An air cylinder lifts a forearm tube through a pivot on top of it, and this part holds the pivot's boss. The forearm is 25 mm square steel. The boss is a steel cylinder, 17.9 mm across and 25 mm long, that lies across the forearm with its axis 19.5 mm above the top face. It is welded in.

The cylinder's clevis straddles the boss with a 28 mm gap, and bush flanges take 1 mm on each side of the boss. The clevis comes down from above and swings from 12° forward to 54° backward of square to the forearm. Inside its throat, anything above the axis has to stay within 15 mm of it. The pull is 633 N. 40 a year.

Clearance decides this part, since the load is slight. A piece of the same 25 mm square tube stands on the forearm, matches the boss's 25 mm length and fits between the bush flanges.

The height is set by the throat. The tube stops 6.5 mm above the pivot's axis, so its top corners sweep a radius of √(12.5² + 6.5²) = 14.1 mm, inside the 15 allowed. The total length is then 26 mm.

The 18 mm hole for the boss breaks out through the top and becomes an open notch. It still wraps most of the boss and leaves a long edge to weld. With a 2 mm wall and rounded corners, 107 mm² of steel remains beside the hole, and 633 N over that is under 6 MPa. The foot bears more, since the pull leans up to 54° back: 633 N × sin 54° × 19.5 mm is 10 N m, which over the tube's section modulus of 1250 mm³ makes 8 MPa, and the pull's upright share adds 2. Those 10 MPa are still slight against the steel's 355. S355 welds to both neighbours, and one saw cut and one drilling make the part.

The model, in FreeCAD:

```python
"""Lug. Its end is notched round the boss, which lies six sevenths deep in it."""

import FreeCAD as App
import Part
from FreeCAD import Vector

TUBE = 25
FOREARM_TUBE = (TUBE, 2, 2.5)  # size, wall, r of EN 10305-5 precision tube: its tight corners let equal widths meet on their side walls
BOSS_D = 18
LUG_RISE = 32
LUG_END = 6.5


def rounded_bar(size, r, length):
    """A square bar along z, centred on the axis, with its long edges rounded."""
    bar = Part.makeBox(size, size, length, Vector(-size / 2, -size / 2, 0))
    return bar.makeFillet(r, [e for e in bar.Edges if e.BoundBox.ZLength > length / 2])


def square_tube(stock, length):
    """A length of square tube along z."""
    size, wall, r = stock
    return rounded_bar(size, r, length).cut(rounded_bar(size - 2 * wall, r - wall, length))


lug = square_tube(FOREARM_TUBE, LUG_RISE - TUBE / 2 + LUG_END)
boss = Part.makeCylinder(BOSS_D / 2, 2 * TUBE, Vector(-TUBE, 0, LUG_RISE - TUBE / 2), Vector(1, 0, 0))

result = lug.cut(boss)
Part.show(result)
```
